The rear end of our servo motor needs a lid over its encoder, splash-proof to IP55 and removable for service. Datum: its joint face, z rearward; 20,000 a year.

It goes over a 71.96 mm spigot, 3.5 mm high, that carries a 70 x 1 O-ring in a groove 70.5 mm across its floor. A 2 mm dowel stands 2.5 proud at (37.4, 13). M3 threads for holding it lie at (20.8, 35.3) and every 90° on, 5 mm deep from the joint, with open clearance holes beyond. Inside, a board of radius 31.5 has screw heads up to z 11.1 at radius 27.

The encoder cable, 6 mm thick, leaves on the −x side at z 8.3. A clamp there, 11 x 24 mm, sits on a flat 39.5 from the axis with two M3 screws at y ±8 that reach 4.5 mm in. Under it lies a rubber grommet, 8.4 x 2.7 mm, pressed by a ferrule level with the flat. Cable pull is 60 N. Stay within 80 mm square and z 27.

The lid must seal, stay stiff round a clamp and be cheap in quantity, so it is die-cast in A380, with its joint faced and bored.

It is 14 mm high with a 2 mm roof, which leaves 0.9 mm over the board's screw heads. The 72 mm bore is 4 mm deep and has a lead-in for the O-ring.

Four lobes are notched down to z 9, so M3 x 16 screws reach through the 5 mm threads. The other four are cored 11 mm deep, since nothing passes there.

The clamp's flat is milled up to 0.5 mm into the side. Its M3 holes are drilled 6.1 mm deep, but the wall there is only about 5 mm. Two bosses inside keep the holes blind, so no water follows the threads. The grommet's recess is 2.2 mm deep, and the ferrule squeezes the rubber by 0.5 mm.

CAD program (FreeCAD, mm):

```python
"""Encoder cover."""

import math
import FreeCAD as App
import Part
from FreeCAD import Vector

square = 80
lobe = 25.5  # half the width of a side face
barrel_r = 39  # floor of the corner reliefs
lobe_round, relief_round = 2, 2.5
draft = 1
core_draft = 3
lead_in = 0.5
screw_out, screw_along = 35.3, 20.8  # cover screws and cored pockets take turns in the eight lobes
dowel_xy = (37.4, 13)
dowel_hole_d = 2.2
dowel_hole_depth = 3.5
clear = {2.5: 2.9, 3: 3.4, 4: 4.5}  # clearance holes
pitch = {2.5: 0.45, 2.6: 0.45, 3: 0.5, 4: 0.7, 10: 1}
cover_at = 68
rear_at = 82
signal_at = 76.3
plate = 8
cast_round = 1
frame_bore = 72  # H6
cover_high = rear_at - cover_at
cover_wall, cover_round = 2, 1.2
cover_bore_deep, cover_room_r = 4, 35.4
notch_floor, notch_reach = 9, 4
tie_pocket_d, tie_pocket_deep = 7.3, 11
cover_boss_x, cover_boss_size, cover_boss_from = 34.5, (6, 7), 4.6  # they keep the outlet's tapped holes blind
seat_x, seat_wide = 39.5, 25.5  # milled seat of the encoder outlet
clamp_screw = 8
grommet_d = 8.4
grommet_room = 2.2
signal_hole_d = 6.4
X, Z = Vector(1, 0, 0), Vector(0, 0, 1)


def polar(r, angle):
    return r * math.cos(math.radians(angle)), r * math.sin(math.radians(angle))


def turned(x, y, angle):
    return polar(math.hypot(x, y), math.degrees(math.atan2(y, x)) + angle)


def slope(angle):
    return math.tan(math.radians(angle))


tie_holes = [turned(screw_out, screw_along, 90 * k) for k in range(4)]
cover_holes = [turned(screw_along, screw_out, 90 * k) for k in range(4)]
clamp_holes = [(0, side * clamp_screw) for side in (-1, 1)]
clamp_thread_deep, clamp_drill_deep = 5.3, 6.1  # blind, M3


def line(a, b):
    return Part.LineSegment(a, b).toShape()


def arc(a, b, c):
    return Part.Arc(a, b, c).toShape()


def body_section(z, inset):
    """Square with its corners relieved for the mounting bolts, which leaves eight lobes."""
    out, side, barrel = square / 2 - inset, lobe - inset, barrel_r - inset
    convex, relief = lobe_round - inset, relief_round + inset
    flat = side - convex
    # centre of the relief round, which touches the lobe's side and the barrel
    cy = side + relief
    cx = math.sqrt((barrel + relief) ** 2 - cy ** 2)
    to_barrel = math.degrees(math.atan2(cy, cx)) - 180
    dx, dy = polar(relief, (to_barrel - 90) / 2)
    mx, my = cx + dx, cy + dy
    bx, by = polar(barrel, to_barrel + 180)
    kx, ky = polar(convex, 45)
    edges = []
    for k in range(4):
        points = [(out, -flat), (out, flat), (out - convex + kx, flat + ky), (out - convex, side),
                  (cx, side), (mx, my), (bx, by), polar(barrel, 45), (by, bx), (my, mx), (side, cx),
                  (side, out - convex), (flat + ky, out - convex + kx), (flat, out)]
        p = [Vector(*turned(x, y, 90 * k), z) for x, y in points]
        edges += [line(p[0], p[1]), arc(p[1], p[2], p[3]), line(p[3], p[4]), arc(p[4], p[5], p[6]),
                  arc(p[6], p[7], p[8]), arc(p[8], p[9], p[10]), line(p[10], p[11]), arc(p[11], p[12], p[13])]
    return Part.Wire(edges)


def rounded_rectangle(x, y, z, long, wide, radius):
    """Outline with its low corner at (x, y)."""
    corners = [(x + long - radius, y + radius, -90), (x + long - radius, y + wide - radius, 0),
               (x + radius, y + wide - radius, 90), (x + radius, y + radius, 180)]
    arcs = []
    for cx, cy, start in corners:
        arcs.append([Vector(cx, cy, z) + Vector(*polar(radius, start + turn), 0) for turn in (0, 45, 90)])
    edges = []
    for k in range(4):
        edges += [arc(*arcs[k]), line(arcs[k][2], arcs[(k + 1) % 4][0])]
    return Part.Wire(edges)


def tapered_block(x, y, long, wide, radius, z_from, z_to, taper):
    inset = abs(z_to - z_from) * slope(taper)
    return Part.makeLoft([
        rounded_rectangle(x, y, z_from, long, wide, radius),
        rounded_rectangle(x + inset, y + inset, z_to, long - 2 * inset, wide - 2 * inset, radius - inset)], True, True)


def blind_hole(at, into, d, deep, thread=0, thread_deep=0, angle=118):
    """A blind hole with its point."""
    hole = Part.makeCylinder(d / 2, deep, at, into)
    hole = hole.fuse(Part.makeCone(d / 2, 0, d / 2 / slope(angle / 2), at + into * deep, into))
    if thread:
        hole = hole.fuse(Part.makeCylinder(thread / 2, thread_deep, at, into))
    return hole


drilled = True

bore, roof = frame_bore / 2, cover_high - cover_wall
cover = Part.makeLoft([body_section(0, 0), body_section(cover_high, cover_high * slope(draft))], True, True)
cover = cover.makeFillet(cover_round, [e for e in cover.Edges if e.CenterOfMass.z > cover_high - 0.01])

# notches for the screw heads, in every second lobe
notch = tapered_block(screw_along - notch_reach, screw_out - notch_reach, lobe, lobe, notch_reach,
                      notch_floor, cover_high, -core_draft)
for k in range(4):
    cover = cover.cut(notch.rotated(Vector(0, 0, 0), Z, 90 * k))

room_high = roof - cover_bore_deep
room = Part.makeCone(cover_room_r, cover_room_r - room_high * slope(core_draft), room_high, Vector(0, 0, cover_bore_deep))
room = room.makeFillet(cast_round, [e for e in room.Edges if e.CenterOfMass.z > roof - 0.01])
cover = cover.cut(room)
cover = cover.cut(Part.makeCylinder(bore, cover_bore_deep))
cover = cover.cut(Part.makeCone(bore + lead_in, bore, lead_in))

boss_long, boss_wide = cover_boss_size
bosses = [tapered_block(-cover_boss_x - boss_long / 2, y - boss_wide / 2, boss_long, boss_wide, 1.5,
                        roof, cover_boss_from, core_draft) for _, y in clamp_holes]
cover = cover.multiFuse(bosses).removeSplitter()

# the four lobes without screws are cored out
for x, y in tie_holes:
    cover = cover.cut(Part.makeCone(tie_pocket_d / 2, tie_pocket_d / 2 - tie_pocket_deep * slope(2 * draft),
                                    tie_pocket_deep, Vector(x, y, 0)))

if drilled:
    for x, y in cover_holes:
        cover = cover.cut(Part.makeCylinder(clear[3] / 2, cover_high + 2, Vector(x, y, -1)))
    cover = cover.cut(blind_hole(Vector(*dowel_xy, 0), Z, dowel_hole_d, dowel_hole_depth))
    # seat of the encoder outlet
    cover = cover.cut(Part.makeBox(1, seat_wide, 2 * cover_high, Vector(-seat_x - 1, -seat_wide / 2, -cover_high)))
    outlet = Vector(-seat_x, 0, signal_at - cover_at)
    cover = cover.cut(Part.makeCylinder(signal_hole_d / 2, plate, outlet, X))
    cover = cover.cut(Part.makeCylinder(grommet_d / 2, grommet_room + 1, outlet - X, X))
    for x, y in clamp_holes:
        cover = cover.cut(blind_hole(outlet + Vector(0, y, x), X, 3 - pitch[3], clamp_drill_deep,
                                     3, clamp_thread_deep, angle=140))

result = cover.removeSplitter()
Part.show(result)
```
